The end cover of a moving gantry has a flat lid of 2 mm sheet. Part of the lid hangs down as a tail and hides a cable chain. The tail's front edge is free, bends when it is grasped, and looks thin from ahead. This part stiffens and closes it.

1. The edge is straight and upright, 95 mm long, from the tail's lower corner to the lid's main lower edge.
2. The part lies on the lid's inner side and must not stand out beyond the edge.
3. The chain passes 18 mm from the lid's inner face, over most of that height, and must not be touched.
4. A hand taking the lid off may pull the edge sideways with 100 N.
5. Indoors, with cutting dust; seen from the front.
6. 150 a year.

A strip standing square to the lid stiffens the edge with the least metal. Its depth counts most, and the chain limits that: at 15 mm it leaves 3 mm of air. So it is a rectangle of 190 x 15, laser-cut from the same 2 mm DC01 as the lid and welded on flush with the edge.

On edge the strip has a second moment of 2 x 15^3 / 12 = 562 mm4. An equally wide strip of flat lid has 10. The tail is held only at its top, so a pull of 100 N at its lower corner gives 100 x 95 = 9500 N mm there. The strip's 75 mm3 bear that at 127 MPa, but only if it runs on past this height. A strip just as long as the edge would end here, and the flat lid would have to take it alone. Spread over a width of some 95 mm, with 95 x 2^2 / 6 = 63 mm3, that would be 150 MPa, and DC01 may yield from 140: the tail could crease at the inner corner. So the strip is 190 mm long: it runs on 95 mm up the lid's inner side and is welded there too. At its top the moment is 100 x 190 = 19000 N mm, but there the lid has sheet on both sides of the strip. Spread over some 285 mm, 190 to the rear and 95 to the front, with 285 x 2^2 / 6 = 190 mm3, that is 100 MPa. Just below, strip and lid bend as one: with only 30 mm of the lid's width they have a second moment of 2027 mm4, or 2027 / 13.2 = 154 mm3 at the strip's free edge, and bear the same moment at 123 MPa.

Bending a flange on the lid instead would need a relief cut at the inner corner, where the tail joins the lid. A separate strip keeps the lid flat, and both are powder-coated together.

The model, in build123d:

```python
"""Tail rim, drawn where it sits on the machine.

x runs to the rear from the front of the gantry's beam, y to the left from the machine's middle, z up from the floor.
"""

from build123d import *

SHEET = 2
BEAM_Y = (-1050, 1083)
COVER_TAIL = [(207, 722), (207, 627), (368, 627)]
COVER_Y = (-1230, 1140)
COVER_RIM = 15
RIGHT = -1


def mid(pair):
    return (pair[0] + pair[1]) / 2


def span(pair):
    return abs(pair[1] - pair[0])


def block(x, y, z, mode=Mode.ADD):
    with Locations((mid(x), mid(y), mid(z))):
        Box(span(x), span(y), span(z), mode=mode)


def cover_depth(side):
    """From the wall's outer face to the lid's inner one."""
    return (BEAM_Y[side > 0] + side * SHEET, COVER_Y[side > 0] - side * SHEET)


with BuildPart() as rim:
    (x, top), (_, low), inside = *COVER_TAIL[:2], cover_depth(RIGHT)[1]
    block((x, x + SHEET), (inside, inside + COVER_RIM), (low, 2 * top - low))  # as far up the lid as down the tail

result = rim.part
```
